Hinge pin for a fold-out stabilizer leg on a lifting machine. 200 are needed a year. Measure downward from the top face of the upper lug.

- Upper lug: 0 to 20 mm. Lower lug: 171.05 to 191.05 mm. Both have 25 mm holes.
- Between them the leg turns on two bronze bushes, 25 mm nominal bore. Their load centres lie 34.5 and 154.9 mm down. A disc spring of 25.4 mm bore sits round the pin on the lower lug.
- The leg's foot, 680 mm from the pin's axis, pushes up with as much as 5 kN.
- A 6 mm high bar on the upper lug has its face 13.7 mm from the axis; use it to keep the pin from turning.
- Below the lower lug a 4 mm washer plate, 35 mm across, is held by an M8 x 20 screw.
- Mechanics must be able to draw the pin upward on site, in mud and rain.

The foot's moment is 5 kN x 0.68 m = 3.4 kN·m. Over the 171 mm between the lugs' middles that is 20 kN a lug. Acting 26 mm from the nearest bush's centre, it bends the pin with 0.52 kN·m, or about 340 MPa at 25 mm. Structural steel would be at its yield, so the pin is turned from heat-treated 42CrMo4 bar and zinc plated against rust.

The shank is 24.95 mm and 191.05 mm long, ending flush with the lower lug. A 1 mm chamfer finds the bushes. The 35 mm head is 5 mm thick and has two flats 27 mm apart; one stands 0.2 mm from the bar and stops rotation, so the bushes wear and not the lugs.

An M8 thread, 20 mm deep, takes the washer plate's screw. With that removed, nothing holds the pin down, but the head alone gives a mechanic no hold to draw it by: it lies flat on the lug, with no gap for a lever, and the bar covers one of its flats. So the head's top has a second M8 thread in its middle, 20 mm deep, with a plastic plug against mud. The washer plate's own screw, turned 8 mm into it with the 4 mm plate still under its head, leaves 8 mm below the plate for a claw bar. The drilled hole ends inside the upper lug, so the pin is solid where it bends most.

CAD program (CadQuery, mm):

```python
"""Leg pin. z = 0 is the top face of the upper lug and z points up, so the shank lies below zero.
UPPER_LUG_Z and LOWER_LUG_Z are the lugs' undersides, measured from the middle of the leg's hinge."""

import math
import cadquery as cq

LEG_H = 72
LEG_LUG_T = 20
LEG_SPRING = (25.4, 50, 1.25, 1.65)  # DIN 2093: bore, outside, thickness and fitted height, 2.85 when free; its 1550 N brake the leg with 8 N m
PIN_PLAY = 0.05
END_PLAY = 0.3
PIN_FLATS = {20: 22, 25: 27, 35: 36}


def spin(*profile):
    """Revolves corners (radius, z) about z."""
    return cq.Workplane("XZ").polyline(profile).close().revolve(360, (0, 0, 0), (0, 1, 0))


G_QUARTER = 13.16  # outside diameter of a G1/4 thread
PITCH = {4: 0.7, 5: 0.8, 6: 1, 8: 1.25, 10: 1.5, 12: 1.75, 20: 2.5, 24: 2, 16: 1.5, 18: 1, 22: 1, G_QUARTER: 1.337}  # by diameter: 4 to 12 and 20 are coarse threads, the others fine or pipe threads


def tapped_end(z, way, d, depth):
    """A blind thread in the end face at z, with the core hole and the drill's point behind it."""
    core, deep = round(d - PITCH[d] + 0.001, 1) / 2, depth + 3 * PITCH[d]
    return spin((0, z), (d / 2, z), (d / 2, z + way * depth), (core, z + way * depth), (core, z + way * deep), (0, z + way * (deep + core * math.tan(math.radians(20)))))


LEG_ROOM = 2 * (LEG_H + 3)
UPPER_LUG_Z = LEG_ROOM / 2 - END_PLAY  # the disc spring presses the upper bush against this lug
LOWER_LUG_Z = -UPPER_LUG_Z - LEG_SPRING[3] - LEG_LUG_T
CAP_SCREW = {20: (8, 20), 25: (8, 20), 35: (12, 25)}
d = 25
grip = UPPER_LUG_Z + LEG_LUG_T - LOWER_LUG_Z

r = (d - PIN_PLAY) / 2
result = (
    spin((0, -grip), (r - 1, -grip), (r, 1 - grip), (r, 0), (d / 2 + 5, 0), (d / 2 + 5, 4), (d / 2 + 4, 5), (0, 5))
    .intersect(cq.Workplane("XY").box(4 * d, PIN_FLATS[d], 2 * grip + 2))
    .cut(tapped_end(-grip, 1, *CAP_SCREW[d]))
    .cut(tapped_end(5, -1, *CAP_SCREW[d]))  # in the head's top: the washer plate's screw draws the pin by it
)
```
